- Carries torque from a 1/2 in ratchet to a socket and twists enough to be measured: 135 N m both ways, 150 occasionally.
- Datum: x 0 at the housing's middle, + toward the ratchet.
- Ratchet end, x 32.5: female square 12.76–13.03 across flats, for a 15.5 long square with a spring ball 8 from its shoulder.
- Socket end: male square 12.59–12.70, shoulder at x −32.5. A bought ball plunger, 6 × 9, is bonded in 8 beyond the shoulder.
- Housing: grips 18 diameter at x 3 to 12 and 22 diameter at x 28 to 30; front hole 18.8 at x −30 to −28, not to be touched. A 5 mm cross pin at x 8 locks it.
- Two strain gauges, 9 × 6, on opposite sides at x −9, wanting about 3 mV/V at full torque.
- The battery bay's roof is 11.25 below the axis.
- 30,000 a year; oil and sweat.

The gauges decide the middle. A 14 mm waist sees 16 × 135,000 / (π × 14³) = 251 MPa, a strain of 0.00157 at 45 degrees, and so 3.1 mV/V from a full bridge. It is 12 mm long, centred on x −9, with 10 mm radii out to the 18 mm shank.

I use 42CrMo4 hardened to about 48 HRC. Its shear yield, about 820 MPa, leaves the waist at 0.31.

The 22 mm head takes a 12.9 mm female square, 16.5 deep, with 2.1 mm of wall at the corners. Its ball recess has 30 degree ramps, so a pull releases the ratchet. The pin's hole stays 5.5 mm clear of the square's floor.

At this volume I cold forge the blank with its female square, then turn the waist. The male square, 12.63 mm before plating, is milled to get a 0.8 mm root radius. The plunger's hole is 6.1 mm, for bonding. Nickel and chrome keep off rust; the gauge seat is masked and ground.

The model, in CadQuery:

```python
"""Shaft."""

from math import radians, tan
import cadquery as cq

DRIVE_12 = dict(af=12.63, corners=16.2, length=15.5, ball_at=8, neck=0, root_r=0.8, blend=0.5,
                ball=5, proud=1.2, sleeve=6, depth=9, newtons=(22, 34))
SOCKET_AF, SOCKET_R, SOCKET_DEPTH, MOUTH_D = 12.9, 0.6, 16.5, 17
GROOVE_D, GROOVE_W, RAMP = 15.1, 1.3, 30  # recess for the ball; its ramps and the lead-in lock only above a friction of 0.58
TIP_LAND, TIP_R, SHOULDER_R, EDGE_BREAK = 0.25, 0.3, 0.2, 0.5
BOND_PLAY = 0.1
SLEEVE_EDGE = 0.1
DRILL_POINT = 0.3  # a drill's point is 0.3 d long
SHOULDER_X, HEAD_X, REAR_X = -32.5, 13, 32.5
SHANK_D, SHAFT_HEAD_D, WAIST_D = 18, 22, 14
WAIST_X, WAIST_L, WAIST_R, WAIST_RUN = -9, 12, 10, 6
PIN_X = 8
PIN_D = 5


def ball_x(drive, root):
    return root - drive["neck"] - drive["ball_at"]


def tip_x(drive, root):
    return root - drive["neck"] - drive["length"]


def rim(x, r):
    """Picks the circular edge of radius r at x."""
    return lambda e: abs(e.Center().x - x) < 1e-3 and abs(e.radius() - r) < 1e-3


def nose(drive, root, body_d, edge_x, edge_r, end_x):
    """The forged male end: chamfered tip, round nose, blend, shoulder, and the body as far as end_x."""
    tip, land, over = tip_x(drive, root), drive["af"] / 2 - TIP_LAND, drive["corners"] / 2
    return (
        cq.Workplane("XY")
        .polyline([(tip, 0), (tip, land), (tip + over - land, over), (root, over),
                   (edge_x, body_d / 2), (end_x, body_d / 2), (end_x, 0)])
        .close()
        .revolve(360, (0, 0, 0), (1, 0, 0))
        .edges("%CIRCLE").filter(rim(tip, land)).fillet(TIP_R)
        .edges("%CIRCLE").filter(rim(tip + over - land, over)).fillet(TIP_R)
        .edges("%CIRCLE").filter(rim(root, over)).fillet(drive["blend"])
        .edges("%CIRCLE").filter(rim(edge_x, body_d / 2)).fillet(edge_r)
    )


def flats(drive, root):
    """What is taken off the nose for its four flats; milled, as the header's dies give no root radius"""
    af, tip = drive["af"], tip_x(drive, root)
    flat = (
        cq.Workplane("XY")
        .box(root - tip + 1, af, 2 * af, centered=(False, False, True))
        .translate((tip - 1, af / 2, 0))
        .edges("|Z and >X and <Y")
        .fillet(drive["root_r"])
    )
    return [flat.rotate((0, 0, 0), (1, 0, 0), turn) for turn in (0, 90, 180, 270)]


def ball_bore(drive):
    """Diameter and depth of the plunger's hole: it stands on the drill's cone, flush with the flat."""
    return drive["sleeve"] + BOND_PLAY, drive["depth"] - SLEEVE_EDGE


def ball_hole(drive, root):
    d, depth = ball_bore(drive)
    return (
        cq.Workplane("XZ", origin=(ball_x(drive, root), 0, -drive["af"] / 2))
        .polyline([(0, 0), (d / 2, 0), (d / 2, depth), (0, depth + DRILL_POINT * d)])
        .close()
        .revolve(360, (0, 0, 0), (0, 1, 0))
    )


def female_square(mouth):
    """The hollow of a 1/2 in female square that opens to +x, with its lead-in and the ball's recess."""
    groove, flat, slope = ball_x(DRIVE_12, mouth), SOCKET_AF / 2 - 0.2, tan(radians(RAMP))
    lead, ramp = MOUTH_D / 2 - flat, GROOVE_D / 2 - flat
    square = (
        cq.Workplane("XY")
        .box(SOCKET_DEPTH, SOCKET_AF, SOCKET_AF, centered=(False, True, True))
        .translate((mouth - SOCKET_DEPTH, 0, 0))
        .edges("|X")
        .fillet(SOCKET_R)
    )
    lead_in = (
        cq.Workplane("XY")
        .polyline([(mouth, flat), (mouth, MOUTH_D / 2), (mouth - lead / slope, flat)])
        .close()
        .revolve(360, (0, 0, 0), (1, 0, 0))
    )
    top, base = GROOVE_W / 2, GROOVE_W / 2 + ramp / slope
    recess = (
        cq.Workplane("XY")
        .polyline([(groove - base, flat), (groove + base, flat),
                   (groove + top, GROOVE_D / 2), (groove - top, GROOVE_D / 2)])
        .close()
        .revolve(360, (0, 0, 0), (1, 0, 0))
    )
    return square.union(lead_in).union(recess)


shank, head, waist = SHANK_D / 2, SHAFT_HEAD_D / 2, WAIST_D / 2
start, end = WAIST_X - WAIST_L / 2, WAIST_X + WAIST_L / 2
shaft = (
    cq.Workplane("XY")
    .moveTo(start - WAIST_RUN, 0)
    .lineTo(start - WAIST_RUN, shank)
    .radiusArc((start, waist), -WAIST_R)
    .lineTo(end, waist)
    .radiusArc((end + WAIST_RUN, shank), -WAIST_R)
    .lineTo(HEAD_X - 1, shank)
    .lineTo(HEAD_X + 1, head)
    .lineTo(REAR_X - EDGE_BREAK, head)
    .lineTo(REAR_X, head - EDGE_BREAK)
    .lineTo(REAR_X, 0)
    .close()
    .revolve(360, (0, 0, 0), (1, 0, 0))
    .union(nose(DRIVE_12, SHOULDER_X, SHANK_D, SHOULDER_X, SHOULDER_R, start - WAIST_RUN))
)
for flat in flats(DRIVE_12, SHOULDER_X):
    shaft = shaft.cut(flat)
shaft = shaft.cut(female_square(REAR_X)).cut(ball_hole(DRIVE_12, SHOULDER_X))
pin_hole = cq.Workplane("XZ", origin=(PIN_X, 0, 0)).circle(PIN_D / 2).extrude(SHAFT_HEAD_D, both=True)
shaft = shaft.cut(pin_hole)

result = shaft
```
